A robot's camera head stands on a square tube, and the tube needs a foot. The tube is 110 mm square outside with a 3 mm wall and 3 mm inside corner radii. It stands on a 5 mm deck, and its cables go down through a 30 mm hole in the deck on the tube's axis.

Datum: that axis, at the deck's top. The deck has 9 mm holes at ±64, ±64 for M8 bolts. The tube's lower end is to sit 8 mm above the deck. On its left and right faces the tube has 5.5 mm holes, 10 mm above its end and 26 mm either side of the middle.

Worst load: someone leans on the head with 200 N, 585 mm above the deck, from any side. Leave at least 50 mm free in the middle, for fingers that guide the cables. On the deck you have 160 mm square. 50 a year.

The foot must pass 200·0.585 = 117 N m from tube to deck. It is one piece of aluminium, milled from plate: an 8 mm base with a square plug on it.

The plug is 103.6 mm square in the tube's 104 mm and 20 mm high, with 6 mm corners that clear the tube's and a 1 mm chamfer to start it. The tube's end stands on the base, so pushing loads go in directly. Four M5 screws in the plug's sides take only the pull: at worst 117/0.081 = 1,440 N on two of them.

The base is 144 mm square. The M8 heads, 13 mm across, then stand 8.7 mm clear of the tube's corners and can be tightened with it in place. Each pair of bolts, 128 mm apart, sees about 0.9 kN. A 70 mm bore lets the fingers in and still leaves solid metal behind the 15 mm deep M5 threads.

The model, in CadQuery:

```python
"""Column foot. z = 0 is the top of its base, where the tube stands: 8 mm above the deck."""

import cadquery as cq

COLUMN_W = 110
COLUMN_T = 3
COLUMN_FOOT = 144
FOOT_T = 8
PLUG_H = 20
PLUG_BORE = 70
PLUG_PITCH = 52
COLUMN_BOLT = 64
CLEAR = {2: 2.4, 2.5: 2.9, 3: 3.4, 4: 4.5, 5: 5.5, 6: 6.6, 8: 9}
LEAD_IN = 0.5

PLUG_W = COLUMN_W - 2 * COLUMN_T - 0.4
SCREW_D = 5
SCREW_DEPTH = 15

column_plug = (
    cq.Workplane("XY")
    .box(PLUG_W, PLUG_W, PLUG_H, centered=(True, True, False))
    .edges("|Z")
    .fillet(6)
    .faces(">Z")
    .chamfer(2 * LEAD_IN)
)

plug_screws = (
    cq.Workplane("XZ", origin=(0, 0, PLUG_H / 2))
    .workplane(offset=PLUG_W / 2 - SCREW_DEPTH)
    .pushPoints([(-PLUG_PITCH / 2, 0), (PLUG_PITCH / 2, 0)])
    .circle(SCREW_D / 2)
    .extrude(SCREW_DEPTH)
)

foot = (
    cq.Workplane("XY", origin=(0, 0, -FOOT_T))
    .box(COLUMN_FOOT, COLUMN_FOOT, FOOT_T, centered=(True, True, False))
    .edges("|Z")
    .fillet(8)
    .union(column_plug)
    .faces(">Z")
    .workplane(origin=(0, 0, 0))
    .hole(PLUG_BORE)
    .cut(plug_screws)
    .cut(plug_screws.mirror("XZ"))
    .faces("<Z")
    .workplane(origin=(0, 0, 0))
    .rect(2 * COLUMN_BOLT, 2 * COLUMN_BOLT, forConstruction=True)
    .vertices()
    .hole(CLEAR[8], FOOT_T)
)

result = foot
```
